- Base plate of a mould platen, which slides on two rails 1200 mm apart. It is also the reference for squaring the mould face.
- Datum: mould face and platen centreline.
- Carriages below: four, centred 120 and 610 mm behind the face and 600 mm either side. Each bears over 144 mm of length and 170 mm of width, with M16 threads at 110 x 142 mm.
- Legs above: two upright plates, 40 mm thick, 441 mm either side, from 10 to 680 mm behind the face.
- Rack below, on one platen of each pair: M12 threads 570, 620 and 670 mm back, 110 mm off centre.
- Weight: platen 3.3 t with its legs and sole, roughly over the front carriages; mould half 2 t, centred 350 mm in front of the face. One platen of each pair also carries a clamp beam and half the weight of two tie bars, together 2.7 t, centred about 550 mm behind the face.
- The mould's overhang pulls the rear pair up by 2000 x 9.81 x 470/490 = 18.8 kN. Each front carriage then carries up to 37 kN, on the platen with the beam: ((2000 + 3300 + 2700 x 60/490) x 9.81 + 18,800)/2.
- Nothing may project in front of the mould face.
- 80 a year.

The sole joins legs 441 mm off centre to carriages 600 mm off centre, so it works as a short cantilever on each side.

It is flame-cut S355 plate, finished 40 mm thick. From the leg's outer face to the carriage's centre is 139 mm. If only the 144 mm over the carriage carries the load, bending is 37,000 x 139/(144 x 40²/6) = 134 N/mm², a comfortable level for S355.

The plate is 1400 mm wide, which covers the carriages with 15 mm to spare on each side. It starts at the mould face and runs 700 mm back, past the rear carriage screws.

The underside carries 5 mm of stock. It is milled after the platen has been welded and stress-relieved, so all four carriages seat in one plane and the mould face can be cut square to it.

Sixteen 17.5 mm holes take the carriages' screws and three 13.5 mm holes the rack's. Both soles have the rack holes, so one drawing serves.

The model, in build123d:

```python
"""Platen sole."""

from types import SimpleNamespace
from build123d import *

def grid(du, dv, nu=2, nv=2, at=(0, 0)):
    return [(at[0] + (i - (nu - 1) / 2) * du, at[1] + (j - (nv - 1) / 2) * dv) for i in range(nu) for j in range(nv)]


UP = (0, 0, 1)
RIGHT = (1, 0, 0)
FAR = (0, 1, 0)
BOTH = (-1, 1)
CLEAR = {5: 5.5, 6: 6.6, 8: 9, 10: 11, 12: 13.5, 14: 16, 16: 17.5, 20: 22, 24: 26, 30: 33, 36: 39}
RAIL = SimpleNamespace(wide=63, high=53, waist=46, pitch=150, screw=16, head=26, seat=31, top=90, gap=15, flange=170, body=124, long=200, steel=144, holes=(110, 142), tap=16, deep=37.5)
RAIL_Y = 600
PINION_X = 2280
PLATEN_X = 1060
SOLE_T = 40
SOLE_W = 1400
SOLE_L, SOLE_CARRIAGES = 700, (120, 610)
MODULE = 6
PINION_TEETH = 26
PITCH_R = MODULE * PINION_TEETH / 2
RACK_W = 60
RACK_SCREWS = (-650, -600, -550)
RACK_Y = PITCH_R - MODULE + RACK_W - 22
CUT = Mode.SUBTRACT
CENTRE = ((0, 0),)


def across(axis, at):
    """The sketch plane square to an axis. Its coordinates are (y, z) for X, (x, z) for Y and (x, y) for Z."""
    return {"X": Plane.YZ.offset(at), "Y": Plane.XZ.offset(-at), "Z": Plane.XY.offset(at)}[axis]


def push(sketch, start, end, axis, mode):
    extrude(sketch, amount=end - start, dir={"X": RIGHT, "Y": FAR, "Z": UP}[axis], mode=mode)


def block(x, y, z, mode=Mode.ADD):
    """A box; each size is (from, to), or a width about 0."""
    spans = [sorted(s) if isinstance(s, tuple) else (-s / 2, s / 2) for s in (x, y, z)]
    with Locations(tuple((a + b) / 2 for a, b in spans)):
        Box(*(b - a for a, b in spans), mode=mode)


def rod(d, start, end, at=CENTRE, axis="Z", mode=Mode.ADD):
    with BuildSketch(across(axis, start)) as rounds:
        with Locations(*at):
            Circle(d / 2)
    push(rounds.sketch, start, end, axis, mode)


def bore(d, start, end, at=CENTRE, axis="Z"):
    rod(d, start, end, at, axis, CUT)


def flat(x, y, z, *holes, axis="Z"):
    """A rectangular plate with through holes along an axis, each group as (diameter, places)."""
    with BuildPart() as part:
        block(x, y, z)
        reach = (x, y, z)["XYZ".index(axis)]
        for d, places in holes:
            bore(d, *(reach if isinstance(reach, tuple) else (-reach / 2, reach / 2)), places, axis)
    return part.part


def carriage_holes(places):
    return [hole for x in places for s in BOTH for hole in grid(*RAIL.holes, at=(x, s * RAIL_Y))]


rack = [(PINION_X - PLATEN_X + x, -RACK_Y) for x in RACK_SCREWS]

result = flat((0, SOLE_L), SOLE_W, (0, SOLE_T), (CLEAR[16], carriage_holes(SOLE_CARRIAGES)), (CLEAR[12], rack))
```
